Under the wider wooden end block of a vibraphone, this part joins the block to two steel uprights, 20 mm in diameter, that stand 245 mm either side of its middle. The block is maple, 30 mm thick and 704 mm long, and its lower edges are rounded to 2 mm. One upright may bring 500 N when somebody leans on that corner, and the pair must stay parallel so that they slide freely in the legs below. The joint is never undone in use. The stand is used indoors, and 300 are needed a year.

Two uprights screwed separately to the wood could splay and jam in the legs. One flat steel bar welded to both holds their spacing and spreads the load along the grain.

The bar is 25 mm wide, which fits the 26 mm of flat wood between the rounded edges. It is 4 mm thick, in mild steel for welding, and 570 mm long, so it runs 40 mm past each upright's centre.

Four 5.5 mm holes take 4.8 mm tapping screws from below, one 27 mm either side of each upright. A screw's 9 mm head then clears the upright by about 12 mm, enough for a driver. Placing a screw on both sides of each upright keeps the bar from prying away when that upright is pushed.

The outline is laser-cut with 5 mm corners, and powder-coated after welding.

CAD program (FreeCAD, mm):

```python
"""Low shoe."""

import FreeCAD as App
import Part
from FreeCAD import Vector

REAR, FRONT = 1, -1  # the row of naturals, the row of accidentals
LOW, HIGH = 1, -1  # the two ends
ROWS, ENDS = (REAR, FRONT), (LOW, HIGH)
LEG_Y = {LOW: 245, HIGH: 100}
SHOE_W, SHOE_T, SHOE_OVER, SHOE_SCREW = 25, 4, 40, 27

SHOE_HOLES = {end: [way * (LEG_Y[end] + off) for way in ROWS for off in (-SHOE_SCREW, SHOE_SCREW)] for end in ENDS}


def shoe(end, thickness):
    """The flat bar that ties two uprights under an end block."""
    half = LEG_Y[end] + SHOE_OVER
    bar = Part.makeBox(SHOE_W, 2 * half, thickness, Vector(-SHOE_W / 2, -half, 0))
    corners = [e for e in bar.Edges if abs(e.tangentAt(e.FirstParameter).z) > 0.9]
    bar = bar.makeFillet(5, corners)
    holes = [Part.makeCylinder(2.75, thickness + 2, Vector(0, y, -1)) for y in SHOE_HOLES[end]]
    return bar.cut(holes)


end = LOW
thickness = SHOE_T

result = shoe(end, thickness)
Part.show(result)
```
